- Last gear and output shaft of a servo: 7.35 N·m in a stall, 1.8 N·m lasting, ±90°, with up to 294 N sideways from a 25 mm arm.
- z runs up the shaft from the underside of the toothed wheel.
- Driven at 3.2:1 by a 10-tooth pinion, module 0.5, 25°, shift +0.45, 10.65 mm away, toothed from z 0 to 5.25. The room round the wheel is Ø17.1.
- Bearings: 6 × 13 × 3.5 from z 8.1, and 5 × 13 × 4 from z −7.2. The shaft must pull out of both by hand.
- Wheels passing 10.65 mm away: Ø14.64 at z 5.25 to 7.95, Ø15.24 at z −2.95 to −1.85.
- An O-ring 5.9 × 0.6 seals on the shaft just above the upper bearing.
- Arm: 25-tooth spline, module 0.22, Ø5.94, z 12.7 to 16.7, with an M3 screw.
- A magnet holder's Ø2.47 × 3 stem is bonded in at z −7.3.
- 10,000 a year; the finest hob is module 0.3.

The spline decides the process: at module 0.22 no hob in the shop can cut it. I mould the blank in metal with its spline, then tap it, hob the wheel, case-harden and grind the journals. The powder is 8620 steel, of which 20NiCrMo2-2 is the wrought match and 16MnCr5 a near one.

The wheel has 32 teeth and is 16.83 mm across, which fills the Ø17.1 room. Both faces are cored 1.2 mm deep, leaving a 2.6 mm web, so the moulded section is more even.

At the spline's 5.17 mm root, round the M3 thread, 7.35 N·m gives 305 MPa in shear.

Journals of 5.994 and 4.994 mm slide out of the bearings by hand. The shoulders are 6.5 and 5.8 mm, as large as the passing wheels allow; they clear them by 0.08 and 0.13 mm.

The spline's gaps run out in a 30° cone onto the upper journal, so the O-ring is not cut when the cover goes on.

CAD program (CadQuery, mm):

```python
"""Output gear."""

import math
import cadquery as cq


class Gear:
    def __init__(self, module, teeth, shift, topped=0, pressure=20, thinning=0.05):
        self.module = module
        self.teeth = teeth
        self.shift = shift
        self.topped = topped
        self.pressure = pressure
        self.thinning = thinning


BOTTOM_H, MIDDLE_H, TOP_H = 5.6, 22.4, 13
LEAD_IN = 0.3
BOSS_STEPS = ((16.5, 0.5), (14, 1))  # diameter and height of the cover's boss round the shaft; the spline starts at its top
OUTPUT_WHEEL = Gear(0.5, 32, -0.14, 0.03, 25, 0.025)
OUTPUT_FACE = 5
FIRST_PINION_L = 2.8
END_PLAY = 0.05
BUSH_FLANGE_T = 0.2
COLLAR_L = 0.1
SPLINE, SPLINE_D, SPLINE_L = Gear(0.22, 25, 0.5, 0.5, 30), 5.94, 4
HORN_THREAD_D, HORN_THREAD_L, HORN_TAP_DRILL, HORN_DRILL_L = 3, 6, 2.5, 7.5
WEB_D, WEB_DEPTH, WEB_FILLET = 11.5, 1.2, 0.5  # the wheel is cored on both faces
UPPER_BEARING, LOWER_BEARING = (6, 13, 3.5), (5, 13, 4)  # 618/6 and 695, one on each side of the wheel: bore, outside, width
FLOAT = 0.1  # under the upper bearing, so that nothing is clamped endwise
RACE_PLAY = 0.006  # the journals are g5 and slide out by hand
UPPER_JOURNAL_D = UPPER_BEARING[0] - RACE_PLAY
LOWER_JOURNAL_D = LOWER_BEARING[0] - RACE_PLAY
UPPER_SHOULDER_D, LOWER_SHOULDER_D = 6.5, 5.8  # as large as the wheels passing above and below allow
SEAL_LEAD_ANGLE = 30
JOURNAL_LEAD_L = 0.35
SPINDLE_HOLE = 2.5
SPINDLE_HOLE_L = 3.5
DECK_TOP = 20.5
CEILING = 9.4
TOP_Z = BOTTOM_H + MIDDLE_H
DECK_Z = BOTTOM_H + DECK_TOP
CENTRE_BUSH_Z = DECK_Z + BUSH_FLANGE_T
FIRST_Z = CENTRE_BUSH_Z + END_PLAY
OUTPUT_Z = FIRST_Z + FIRST_PINION_L + END_PLAY + COLLAR_L
BOSS_TOP = TOP_H + BOSS_STEPS[-1][1]
OUTPUT_L = TOP_Z + BOSS_TOP + SPLINE_L - OUTPUT_Z
JOURNAL_FROM = TOP_Z + CEILING - FLOAT - OUTPUT_Z
JOURNAL_TO = OUTPUT_L - SPLINE_L - JOURNAL_LEAD_L
TAIL_SHOULDER = DECK_Z - OUTPUT_Z
TAIL_END = TAIL_SHOULDER - LOWER_BEARING[2] - FLOAT


def level(z):
    return cq.Workplane("XY", origin=(0, 0, z))


def rims(part, circles):
    """The round edges at each of the given heights and diameters."""
    return part.edges("%CIRCLE").filter(
        lambda e: any(abs(e.radius() - d / 2) < 1e-4 and abs(e.Center().z - z) < 1e-4 for z, d in circles)
    )


def polar(radius, angle):
    return radius * math.cos(angle), radius * math.sin(angle)


def flare(length, angle):
    """How much a cone of that length and slope grows on a side."""
    return length * math.tan(math.radians(angle))


def tip_diameter(gear):
    return gear.module * (gear.teeth + 2 + 2 * gear.shift - 2 * gear.topped)


def root_diameter(gear):
    return gear.module * (gear.teeth - 2.5 + 2 * gear.shift)


def half_tooth(gear, radius):
    """Half the angle that an involute tooth takes up at that radius."""
    pressure = math.radians(gear.pressure)
    roll = math.acos(min(1, gear.module * gear.teeth / 2 * math.cos(pressure) / radius))
    at_pitch = (math.pi / 2 + 2 * gear.shift * math.tan(pressure) - gear.thinning) / gear.teeth
    return at_pitch + math.tan(pressure) - pressure - math.tan(roll) + roll


def toothed(plane, gear, outside):
    """Draws a gear's outline on the plane, with a tooth on +x and the diameter outside."""
    tip, root = outside / 2, root_diameter(gear) / 2
    radii = [root + (tip - root) * (k / 4) ** 1.5 for k in range(5)]
    flank = [(r, half_tooth(gear, r)) for r in radii]
    pitch = 2 * math.pi / gear.teeth
    outline = plane.moveTo(*polar(root, -flank[0][1]))
    for k in range(gear.teeth):
        middle = k * pitch
        rising, falling = ([polar(r, middle + side * a) for r, a in flank] for side in (-1, 1))
        outline = (
            outline.spline(rising[1:], includeCurrent=True)
            .threePointArc(polar(tip, middle), falling[-1])
            .spline(falling[-2::-1], includeCurrent=True)
            .threePointArc(polar(root, middle + pitch / 2), polar(root, middle + pitch - flank[0][1]))
        )
    return outline.close()


def tooth_gaps(gear, z, length):
    """The gaps between a gear's teeth: hobbed in the wheel, moulded in the spline."""
    blank = level(z).circle(tip_diameter(gear) / 2 + 1)
    return toothed(blank, gear, tip_diameter(gear) + gear.module / 10).extrude(length)


gear = level(0).circle(tip_diameter(OUTPUT_WHEEL) / 2).extrude(OUTPUT_FACE)
for z in (0, OUTPUT_FACE - WEB_DEPTH):
    gear = gear.cut(level(z).circle(WEB_D / 2).extrude(WEB_DEPTH))

# The shaft, and the tail for the lower bearing
for diameter, end in (
    (UPPER_SHOULDER_D, JOURNAL_FROM),
    (UPPER_JOURNAL_D, JOURNAL_TO),
    (SPLINE_D, OUTPUT_L),
    (LOWER_SHOULDER_D, TAIL_SHOULDER),
    (LOWER_JOURNAL_D, TAIL_END),
):
    gear = gear.union(level(WEB_DEPTH).circle(diameter / 2).extrude(end - WEB_DEPTH))

gear = gear.faces(">Z").workplane().cskHole(HORN_THREAD_D, HORN_THREAD_D + 0.2, 90, HORN_THREAD_L)
gear = gear.faces(">Z").workplane().hole(HORN_TAP_DRILL, HORN_DRILL_L)
gear = gear.faces("<Z").workplane().hole(SPINDLE_HOLE, SPINDLE_HOLE_L)

floors = ((WEB_DEPTH, LOWER_SHOULDER_D), (OUTPUT_FACE - WEB_DEPTH, UPPER_SHOULDER_D))
gear = rims(gear, [(z, d) for z, shaft in floors for d in (shaft, WEB_D)]).fillet(WEB_FILLET)
gear = rims(gear, [(TAIL_END, LOWER_JOURNAL_D), (OUTPUT_L, SPLINE_D)]).chamfer(LEAD_IN)
gear = gear.cut(tooth_gaps(SPLINE, JOURNAL_TO, OUTPUT_L - JOURNAL_TO), clean=False)

# The spline's gaps run out in a cone, which leads the shaft seal onto the journal
inner, outer = root_diameter(SPLINE) / 2 - LEAD_IN, UPPER_JOURNAL_D / 2
seal_lead = (
    cq.Workplane("XZ", origin=(0, 0, JOURNAL_TO))
    .polyline([(inner, 0), (outer, 0), (outer - flare(JOURNAL_LEAD_L, SEAL_LEAD_ANGLE), JOURNAL_LEAD_L), (inner, JOURNAL_LEAD_L)])
    .close()
    .revolve(360, (0, 0, 0), (0, 1, 0))
)
gear = gear.union(seal_lead, clean=False)
gear = gear.cut(tooth_gaps(OUTPUT_WHEEL, 0, OUTPUT_FACE), clean=False)

result = gear
```
